The side arms of a cargo drone are 80 mm tubes, and a smooth two-part fairing covers each one between the body and the motor pod. Design the half; an upper and a lower one go on each of four arms, which makes 160 a year.

Datum: the tube's axis, at the fairing's body end. There the fairing meets a stub of the same outline, 88 mm in half width, whose spigot reaches 32 mm inside it. The pod's neck, 104 mm across, begins 1228 mm along. Ribs on the tube, cut to suit the fairing, support it at 190, 700 and 1216 mm.

An M5 thumb screw holds each half to the stub, 14 mm along. For the upper half it is 86 mm to the side and 12 mm up; for the lower, diametrically opposite. Its thread may be 1.5 mm out of place. Rotor wash presses with about 400 Pa.

The two screws lie opposite each other, so if the section is symmetrical, one half turned over becomes the other. A single tool then makes all eight.

The half is vacuum-formed in ABS. It is a nearly half-round arch, 1226 mm long, that narrows evenly from 88 mm to 49.5 mm in half width. At the root it matches the stub, and at the far end it stops 2 mm short of the pod's neck and a little inside its outline. The sides lean in by 2° at the seam, so the part leaves its tool.

Ribs carry the wash's light pressure, so a 1.5 mm wall will do. At the tip it still clears the tube by about 6 mm.

The edges are trimmed back 0.08 mm each for a glue line between the halves. The screw's hole is 9 mm, which lets an M5 screw sit 2 mm off centre; a separate washer plate has to cover it.

CAD program (CadQuery, mm):

```python
"""Fairing half."""

import math
import cadquery as cq

FAIRING_L = 1226
FAIRING_ROOT = 88
FAIRING_TIP = 49.5
FAIRING_WALL, FAIRING_DRAFT, FAIRING_SEAM = 1.5, 2, 0.16
LOCK_AT, LOCK_TILT = 14, 10  # thumb screw: from the fairing's root, degrees above its seam
LOCK_HOLE = 9


def fairing_width(x):
    """Half width of the fairing, x from its root."""
    return FAIRING_ROOT + (FAIRING_TIP - FAIRING_ROOT) * x / FAIRING_L


def lens(x, inset=0):
    """The upper half of the fairing's section, x from its root: an arc that meets the seam with draft."""
    half = fairing_width(x)
    drop = half * math.tan(math.radians(FAIRING_DRAFT))
    radius = math.hypot(half, drop) - inset
    edge = math.sqrt(radius**2 - drop**2)
    return (
        cq.Workplane("YZ", origin=(x, 0, 0))
        .moveTo(edge, 0)
        .threePointArc((0, radius - drop), (-edge, 0))
        .close()
        .val()
    )


def fairing_body(start, end, inset=0):
    return cq.Workplane(obj=cq.Solid.makeLoft([lens(x, inset) for x in (start, end)], True))


def lock_plane():
    """Where the thumb screw meets the fairing, x from the fairing's root; z points out."""
    drop = fairing_width(LOCK_AT) * math.tan(math.radians(FAIRING_DRAFT))
    radius = math.hypot(fairing_width(LOCK_AT), drop)
    taper = math.degrees(math.atan2(FAIRING_ROOT - FAIRING_TIP, FAIRING_L))
    return cq.Plane(
        cq.Location((LOCK_AT, 0, -drop), (1, 0, 0), LOCK_TILT - 90)
        * cq.Location((0, 0, radius), (0, 1, 0), taper)
    )


def fairing_skin(start):
    """The upper half of a fairing, with a glue line at its seam."""
    above_seam = cq.Workplane("XY", origin=(FAIRING_L / 2, 0, FAIRING_SEAM / 2)).box(
        2 * FAIRING_L, 3 * FAIRING_ROOT, 2 * FAIRING_ROOT, centered=(True, True, False)
    )
    return (
        fairing_body(start, FAIRING_L)
        .cut(fairing_body(-1, FAIRING_L + 1, FAIRING_WALL))
        .intersect(above_seam)
    )


def make_fairing_half():
    lock_hole = cq.Workplane(lock_plane()).circle(LOCK_HOLE / 2).extrude(2 * FAIRING_WALL, both=True)
    return fairing_skin(0).cut(lock_hole)


result = make_fairing_half()
```
